At the top of a router's vertical axis one plate carries the motor and holds the upper ends of the guide shafts. All positions are from the ball screw's axis; depths are from the plate's top.

1. Motor on top: 57 mm square, pilot 38.1 mm, four M4 screws on a 47.14 mm square, 1.8 N m. Its coupling, 19 mm across, starts 8 mm below the motor's face.
2. Two 16 mm guide shafts, 45 mm either side, end 7 mm deep and have M5 threads.
3. A 134 mm wide housing meets the plate 12 mm deep.
4. A limit switch, threaded M8 x 1, looks down at a target 45 mm to one side and 21 mm forward.
5. Back plate 30 mm behind, M5 screws 48 mm either side; cover 30 mm in front, M3 screws 36 mm either side; all 6 mm deep.
6. The carriage may hit it with 2,000 N. 300 a year.

Motor, screw and shafts have to share one set of centres. I mill the plate from 6061, 134 x 60 x 12, and bore the pilot and both shaft seats in one set-up.

The pilot's bore goes right through at 38.1. It centres the motor, and the coupling reaches 4 mm up into it with plenty of room round it. Front and back keep 11 mm of metal beside the bore.

The motor's screws go into M4 threads in the plate, so no nuts are needed inside. Its 1.8 N m puts only about 14 N on each.

The shafts sit 5 deep, drawn up by countersunk M5 screws from above. Those screws also hold the plate if the carriage runs into it, 1,000 N each. The limit switch screws into its own M8 x 1 thread, so its distance can be set by turning it. The edges are tapped for back plate and cover.

The part in FreeCAD (millimetres):

```python
"""Z motor plate. Its top lies at y = 0 and looks along -y; the ball screw's axis is at x = 0, z = 35, and the front is toward +z."""

import FreeCAD as App
import Part
from FreeCAD import Vector


def pair(a, *others):
    """Points at -a and +a, for each of the second coordinates."""
    return [(s * a, b) for b in others for s in (-1, 1)]


def grid(a, b, centre=(0, 0)):
    return [(centre[0] + u, centre[1] + v) for u, v in pair(a, -b, b)]


PITCH = {3: 0.5, 4: 0.7, 5: 0.8, 6: 1.0, 8: 1.25}
TAP_DRILL = {3: 2.5, 4: 3.3, 5: 4.2, 6: 5.0, 8: 6.8}
CLEAR = {3: 3.4, 4: 4.5, 5: 5.5, 6: 6.6}
CONE = 2.24
LEAD_IN = 0.5
MOTOR_PILOT = 38.1
MOTOR_BOLTS = 47.14 / 2
SENSOR_D = 8
SCREW_Z = 35
Z_END_T = 12
Z_END_H = 65
Z_END_BEVEL = 3
Z_W = 134
Z_BACK = 5
Z_ROD_D, Z_ROD_X, Z_ROD_SEAT = 16, 45, 5
Z_END_BOLT_X = 48
Z_COVER_BOLT_X = 36
Z_SENSOR_AT = (-45, 56)
WAYS = {"+X": (1, 0, 0), "-X": (-1, 0, 0), "+Y": (0, 1, 0), "-Y": (0, -1, 0), "+Z": (0, 0, 1), "-Z": (0, 0, -1)}


def spots(way, level, points):
    """Places on the face that looks along way, at that level, each with the direction into the part; points give the other two coordinates in the order x, y, z."""
    k = "XYZ".index(way[1])
    inward = Vector(*WAYS[way]) * -1
    return [(Vector(*p[:k], level, *p[k:]), inward) for p in points]


def drilled(part, places, d, depth):
    return part.cut([Part.makeCylinder(d / 2, depth, p, inward) for p, inward in places])


def sunk(part, places, d):
    """A 90 degree cone of that diameter at the face."""
    return part.cut([Part.makeCone(d / 2, 0.5, d / 2 - 0.5, p, inward) for p, inward in places])


def seat(part, places, d, depth):
    """A bore that fits, with its lead-in."""
    part = drilled(part, places, d, depth)
    return part.cut([Part.makeCone(d / 2 + LEAD_IN, d / 2 - 1, 1 + LEAD_IN, p, inward) for p, inward in places])


def tapped(part, places, d, depth, through=False):
    part = drilled(part, places, d, depth)
    if not through:
        part = drilled(part, places, TAP_DRILL[d], depth + 3 * PITCH[d])
    return part


def clear(part, places, d, depth):
    return drilled(part, places, CLEAR[d], depth)


def countersunk(part, places, d, depth):
    part = clear(part, places, d, depth)
    return sunk(part, places, CONE * d)


def z_end_plate():
    """The outer face lies at y = 0 and looks along -y."""
    plate = Part.makeBox(Z_W, Z_END_T, Z_END_H - Z_BACK, Vector(-Z_W / 2, 0, Z_BACK))
    corners = [e for e in plate.Edges
               if abs(e.CenterOfMass.z - Z_END_H) < 0.01 and abs(abs(e.CenterOfMass.x) - Z_W / 2) < 0.01]
    plate = plate.makeChamfer(Z_END_BEVEL, corners)
    plate = seat(plate, spots("+Y", Z_END_T, pair(Z_ROD_X, SCREW_Z)), Z_ROD_D, Z_ROD_SEAT)
    plate = countersunk(plate, spots("-Y", 0, pair(Z_ROD_X, SCREW_Z)), 5, Z_END_T)
    plate = tapped(plate, spots("-Z", Z_BACK, pair(Z_END_BOLT_X, Z_END_T / 2)), 5, 11)
    plate = tapped(plate, spots("+Z", Z_END_H, pair(Z_COVER_BOLT_X, Z_END_T / 2)), 3, 8)
    return plate


plate = z_end_plate()
plate = seat(plate, spots("-Y", 0, [(0, SCREW_Z)]), MOTOR_PILOT, Z_END_T)
plate = tapped(plate, spots("-Y", 0, grid(MOTOR_BOLTS, MOTOR_BOLTS, (0, SCREW_Z))), 4, Z_END_T, through=True)
plate = tapped(plate, spots("-Y", 0, [(-Z_SENSOR_AT[0], Z_SENSOR_AT[1])]), SENSOR_D, Z_END_T, through=True)

result = plate
Part.show(result)
```
